- Roof of the removable rear cover round a gear motor. With the main cover's roof it closes the drive against chips and coolant.
- Datum: carousel axis, x right, y rearward.
- It lies on a bent wall of 2 mm sheet, whose outer faces are at x 30, x 183 and y 135. Its two rear bends have an outside radius of 4 mm.
- Motor: 90 mm square with 8 mm corners, centred at (102.9, 84.9). It stands up through the roof, wrapped in 3 mm sponge.
- Main roof, level with this one: right of the motor its edge runs along y 37.9. Left of it the edge starts at (31, 122.1) and falls 25 degrees toward the motor.
- Both seams are closed by edge trim for 2 mm sheet, with a 3 mm sponge nose, clipped to this cover.
- All sponge is to be squeezed by about a third.
- The cover slides off to the rear, past the fixed motor.
- 200 a year.

The cover has to slide rearward past a motor that stays put, so its roof is a U, open to the front. I cut it by laser from 2 mm DC01, which suits the edge trim and welds to a wall of the same thickness.

The U's inner edge stays 2 mm from the motor, with 10 mm corners round the motor's 8, so the 3 mm sponge is squeezed by a third. The front edges keep about the same distance from the main roof: at y 39.9 on the right, and along a line with the same 25 degree slant on the left.

To the right of the motor the roof is 33 mm wide. Behind it only 3.15 mm are left between the gap and the wall's outer face. I keep that strip: it joins both sides into one piece, so they are cut in their true places, and the wall stands under it and stiffens it once welded.

The part in build123d (millimetres):

```python
"""Drive cover top."""

from math import cos, radians, sin, sqrt
from build123d import *

CENTRES = 120
DRIVE_ANGLE = 45
DRIVE_X, DRIVE_Y = CENTRES * cos(radians(DRIVE_ANGLE)), CENTRES * sin(radians(DRIVE_ANGLE))
MOTOR_W = 90
MOTOR_OFFSET = 18
MOTOR_CORNER = 8
SHEET = 2
DRUM_R = 126
SEAM_GAP = 2
CABINET_RIGHT = 183
CABINET_BACK, CABINET_LEFT = 135, 30
SEAM_RIGHT = (CABINET_RIGHT - SHEET / 2, DRIVE_Y - MOTOR_W / 2 - SEAM_GAP)  # on the main roof's edge beside the motor; this cover begins SEAM_GAP behind it
SEAM_LEFT, SEAM_SLANT = (CABINET_LEFT + SHEET / 2, sqrt(DRUM_R ** 2 - (CABINET_LEFT + SHEET / 2) ** 2)), -25  # on the main roof's edge; with this cover off, the slant leaves a screw of the motor's mounting plate free, at (49, 122)


def gear_head(gap):
    with BuildSketch() as outline, Locations((DRIVE_X + MOTOR_OFFSET, DRIVE_Y)):
        RectangleRounded(MOTOR_W + 2 * gap, MOTOR_W + 2 * gap, MOTOR_CORNER + gap)
    return outline.sketch


with BuildPart() as top:
    with BuildSketch():
        with Locations((CABINET_RIGHT, CABINET_BACK)):
            RectangleRounded(CABINET_RIGHT - CABINET_LEFT, MOTOR_W / 3, 2 * SHEET, align=Align.MAX)
        with Locations((CABINET_RIGHT, SEAM_RIGHT[1] + SEAM_GAP)):
            Rectangle(MOTOR_W / 2, MOTOR_W, align=(Align.MAX, Align.MIN))
        with Locations(Pos(SEAM_LEFT) * Pos(0, SEAM_GAP)):
            Rectangle(MOTOR_W, MOTOR_W, SEAM_SLANT, (Align.CENTER, Align.MAX), Mode.SUBTRACT)
        with Locations((0, 0), (0, -MOTOR_W / 2)):
            add(gear_head(SEAM_GAP), mode=Mode.SUBTRACT)
    extrude(amount=SHEET)

result = top.part
```
